- One of two outer links in the parallelogram that holds a sewer crawler's camera level; 300 a year.
- Pivots 194 mm apart, to match the lift's arm.
- Each pivot has a plain bush, 14 mm outside and 6 mm long. It must stand 0.5 mm out of both faces, where it centres the washers.
- At the upper pivot, friction washers of 14.2 × 20 mm press on both faces with 3940 N. That is the lift's lock.
- A 5 mm pin, 15 mm from the upper pivot toward the lower one, drives thin clutch discs beside the link.
- Worst load: 12.6 N m at the upper pivot and a 400 N pull along the link, while the crawler hangs from its hook.
- At the top of the travel, the link's edge lies on a stop.
- Sewage and grit.

The bush's length and its overhang fix the thickness: 6 − 2 × 0.5 = 5 mm. Stainless 304 sheet comes that thick, flat enough for the friction washers, so the link is laser-cut as a bar with round ends.

It is 20 mm wide, so the washers are backed over their whole face. The weakest section runs through the upper bush's bore: 5 × (20³ − 14³) / 120 = 219 mm³, and 12.6 N m gives 58 MPa. The pull adds 400 / (5 × 6) = 13 MPa. Even with the clutch's pin hole in it, the rest of the bar is stressed less.

Both 14 mm bores and the pin's hole are reamed in one jig after cutting. The jig holds the 194 mm, on which the camera's level depends, and the bores need a press fit that a laser doesn't give. The pin's hole is 4.98 mm, so a standard dowel presses in.

CAD program (CadQuery, mm):

```python
"""Link. The origin is the lower pivot, on one face; the upper pivot lies along +x."""

import cadquery as cq

LEAD = 0.3  # lead-in of seats and shaft ends
PIN_FIT = 0.02  # holes for m6 dowels are reamed so much under
LINK_L = 194
LINK_W = 20
LINK_T = 5
LINK_BUSH = (10, 14, 6)
CLUTCH_PIN = (5, 10)
CLUTCH_PIN_R = 15

bush_d = LINK_BUSH[1]
pin_d = CLUTCH_PIN[0] - PIN_FIT

result = (
    cq.Workplane("XY")
    .center(LINK_L / 2, 0)
    .slot2D(LINK_L + LINK_W, LINK_W)
    .extrude(LINK_T)
    .faces(">Z")
    .workplane(origin=(0, 0, 0))
    .pushPoints([(0, 0), (LINK_L, 0)])
    .cskHole(bush_d, bush_d + 2 * LEAD, 90)
    .pushPoints([(LINK_L - CLUTCH_PIN_R, 0)])
    .cskHole(pin_d, pin_d + 2 * LEAD, 90)
)
```
